When a loading table tilts up to 75 degrees, the door stands on a foot plate at its lower end. This bar joins the two side rails there and holds that plate.

Work from the middle of the end face. The rails' inner sides are 1,050 apart; they are tubes 20 wide with 2.5 walls, 80 high, centred on the datum, and their ends are flush with the face. The foot plate is 6 thick and lies against the face, with 9 mm holes on the centreline at 165 and 495 either side. It has to be replaceable, with M8 x 16 screws.

A door of 100 kg presses on the plate with 950 N, straight out from the face and about 78 above the datum. The first roller leaves 58 of depth behind the face. Quantity: 20 a year.

The bar is a plain mild steel flat, 60 x 12, sawn to the 1,050 between the rails and set flush with their ends, so the foot plate lies flat on bar and rails together. At 60 high it leaves 10 mm of each rail above and below for the weld.

The door pushes straight out, which bends the bar across its thin side. The rails' 2.5 mm walls are too thin to clamp its welded ends, so I count these as free to turn. With the whole load at the middle, the moment is 950 x 1.05 / 4 = 249 N m. On 1,440 mm³ that makes 173 MPa against a yield of 235, with no help counted from the foot plate. Half the thickness would give four times as much, beyond the steel's yield. The push lies 78 above the bar's middle and twists it too, which adds only about 15 MPa of shear.

The four M8 threads go right through. A 16 mm screw passes 6 mm of plate and enters 10, so it holds well and doesn't stick out behind.

The model, in CadQuery:

```python
"""Deck end bar."""

import cadquery as cq

ROLLER_SPAN = 1050
END_BAR = (60, 12)
FOOT_PLATE_BOLTS = (4, 330)

result = (
    cq.Workplane("XY")
    .box(ROLLER_SPAN, END_BAR[0], END_BAR[1], centered=(True, True, False))
    .faces(">Z")
    .workplane(origin=(0, 0, END_BAR[1]))
    .rarray(FOOT_PLATE_BOLTS[1], 1, FOOT_PLATE_BOLTS[0], 1)
    .hole(8)
)
```
